A clear polycarbonate lid closes the filter bay of a pool robot. This part goes on the lid's nose and holds it shut. Origin: foot of the lid's flat seat, level with the deck's top; y up along the seat, z forward.

- Seat: 76 mm wide, up to y 43, leaning back 11° from upright to the deck.
- Deck: 3 mm thick, front edge 0.8 mm behind the origin; its underside is free.
- Badge: 67 × 23 mm, to be carried in front, centred at y 29. A moulding stub of up to 0.5 mm stands on the middle of its back.
- The carrying band passes about 25 mm in front, and fingers must fit between.
- If the robot is tipped over, a wet 2 kg filter pushes on the lid, about 11 N of it at the latch.
- One hand, no tools, some 200 openings a year, pull under 30 N.
- Sun and chlorine.
- 30,000 a year.

A separate spring and pivot would add parts, so the latch is one flexing tongue. Polycarbonate bends well and welds to a lid of the same material.

The tongue is 70 mm wide and 1.6 mm thick. A raised pad from y 18 to 38 is welded to the seat and holds the rest 0.5 mm off it, free to bend. Below, a hook 26 mm wide reaches about 1.5 mm under the deck's edge. Its sloping underside pushes the tongue out as the lid closes.

To open, the hook must move that 1.5 mm. Pulled at the finger lip, 25.5 mm below the weld, the tongue moves 2.1 mm there. The strain is 1.5 × 1.6 × 2.1 ÷ 25.5² = 0.8%, and the pull about 20 N. The lip is 34 mm wide and stands 6 mm out, well short of the band.

The upper part is flat for the badge, with a recess 0.6 mm deep that swallows its moulding stub.

The model, in FreeCAD:

```python
"""Latch. A clear tongue, welded to the lid's nose above LATCH_ROOT; its hook catches under the deck. y is up, z forward."""

import math
import FreeCAD as App
import Part
from FreeCAD import Vector

DRAFT = 1
GATE_RELIEF = 0.6  # depth of a recess that clears the vestige of another piece's gate
DECK = 3
LATCH_W = 70
LATCH_TOP = 42
LATCH_ROOT = 18
LATCH = 1.6
PLATE_V = 29


def lean(length, draft=DRAFT):
    return abs(length) * math.tan(math.radians(draft))


def peg(d, z0, z1, draft=DRAFT):
    """A round boss or hole, d across at z0, that narrows toward z1."""
    axis = Vector(0, 0, math.copysign(1, z1 - z0))
    return Part.makeCone(d / 2, d / 2 - lean(z1 - z0, draft), abs(z1 - z0), Vector(0, 0, z0), axis)


def frame(w, d, r, z):
    """A rectangle with round corners at height z."""
    x, y = w / 2 - r, d / 2 - r
    centres = [(x, y), (-x, y), (-x, -y), (x, -y)]
    arcs = [Part.makeCircle(r, Vector(cx, cy, z), Vector(0, 0, 1), 90 * i, 90 * i + 90)
            for i, (cx, cy) in enumerate(centres)]
    edges = []
    for a, b in zip(arcs, arcs[1:] + arcs[:1]):
        edges += [a, Part.makeLine(a.Vertexes[-1].Point, b.Vertexes[0].Point)]
    return Part.Wire(edges)


def pad(w, d, r, z0, z1, draft=DRAFT):
    """A block or pocket with round corners, w by d at z0, that narrows toward z1."""
    less = lean(z1 - z0, draft)
    return Part.makeLoft([frame(w, d, r, z0), frame(w - 2 * less, d - 2 * less, max(r - less, 0.3), z1)], True, True)


def across(points, x0, x1):
    """A side profile of (y, z) points, drawn from x0 to x1."""
    wire = Part.makePolygon([Vector(x0, y, z) for y, z in points + points[:1]])
    return Part.Face(wire).extrude(Vector(x1 - x0, 0, 0))


half, catch = LATCH_W / 2, -0.1 - DECK

outline = [(-half + 8, -10), (half - 8, -10), (half, 4), (half, LATCH_TOP), (-half, LATCH_TOP), (-half, 4)]
wire = Part.makePolygon([Vector(x, y, 0.5) for x, y in outline + outline[:1]])
tongue = Part.Face(wire).extrude(Vector(0, 0, LATCH))
for y, r in [(LATCH_TOP, 12), (-10, 5)]:
    corners = [e for e in tongue.Edges if e.BoundBox.ZLength > LATCH / 2 and abs(e.CenterOfMass.y - y) < 0.01]
    tongue = tongue.makeFillet(r, corners)

weld = pad(LATCH_W - 12, LATCH_TOP - LATCH_ROOT - 4, 4, 0, 1, 0)
weld.translate(Vector(0, (LATCH_ROOT + LATCH_TOP) / 2 - 2, 0))
hook = across([(catch, 1), (catch - 0.1, -3), (catch - 1, -3), (catch - 6, 1)], -13, 13)
lip = pad(34, 2.4, 1, 2, 8)  # finger lip
lip.translate(Vector(0, -7.5, 0))
latch = tongue.multiFuse([weld, hook, lip]).removeSplitter()

gate = peg(5, LATCH + 0.5, LATCH + 0.5 - GATE_RELIEF, 45)  # takes the plate's gate
gate.translate(Vector(0, PLATE_V, 0))
latch = latch.cut(gate)

result = latch
Part.show(result)
```
